Twelve of these slide in and out of a hydraulic pump's rotor and part its chambers, which differ by up to 160 bar; 36,000 are needed a year. Measured from the shaft axis, the rotor's radius is 27.5 mm and its radial slots, 2.03 mm wide, are free down to 17.6 mm, while the hardened oval ring outside varies from 28 to 31.5 mm and is tilted by up to 15° from square to the slot. The side faces are 18 mm apart, oil at 160 bar pushes from below, and the rotor turns either way at up to 2,400 rpm for 8,000 hours, in mineral oil at up to 80 °C, filtered to 25 microns.

Wear at the tip decides the material. Oil underneath presses it on the ring with 16 MPa × 2 × 17.96 mm = 575 N, while it slides at up to 31.5 mm × 251 rad/s = 7.9 m/s. M2 high-speed steel stays hard when the tip runs hot. The vane is one plain section, so it can be blanked from strip, hardened, ground all over and barrel polished.

At 10 mm high it clears the slot's bottom by 0.4 mm where the ring is narrowest, and keeps 6 mm in the slot where it is widest. There 4 mm stands out, and the bending stress at the slot's mouth is 6 × (16 × 4² / 2) / 2² = 192 MPa, low for this steel.

The thickness of 2 mm leaves 0.03 mm to slide. The tip's 2 mm radius covers 30° to each side, so contact stays on the round in both directions of rotation. The length of 17.96 mm leaves 0.04 mm between the side faces: without play the vane would be pinched, and more would leak.

CAD program (CadQuery, mm):

```python
"""Front vane. x = 0 is its foot, not the shaft axis; its tip points to +X."""

import math
import cadquery as cq

width = 18
vane_h = 10
VANE_T = 2
TIP_R = 2
SIDE_PLAY = 0.04

shoulder = vane_h - TIP_R + math.sqrt(TIP_R ** 2 - VANE_T ** 2 / 4)
result = (
    cq.Workplane("XY")
    .moveTo(shoulder, VANE_T / 2)
    .lineTo(0, VANE_T / 2)
    .lineTo(0, -VANE_T / 2)
    .lineTo(shoulder, -VANE_T / 2)
    .threePointArc((vane_h, 0), (shoulder, VANE_T / 2))
    .close()
    .extrude(width - SIDE_PLAY)
)
```
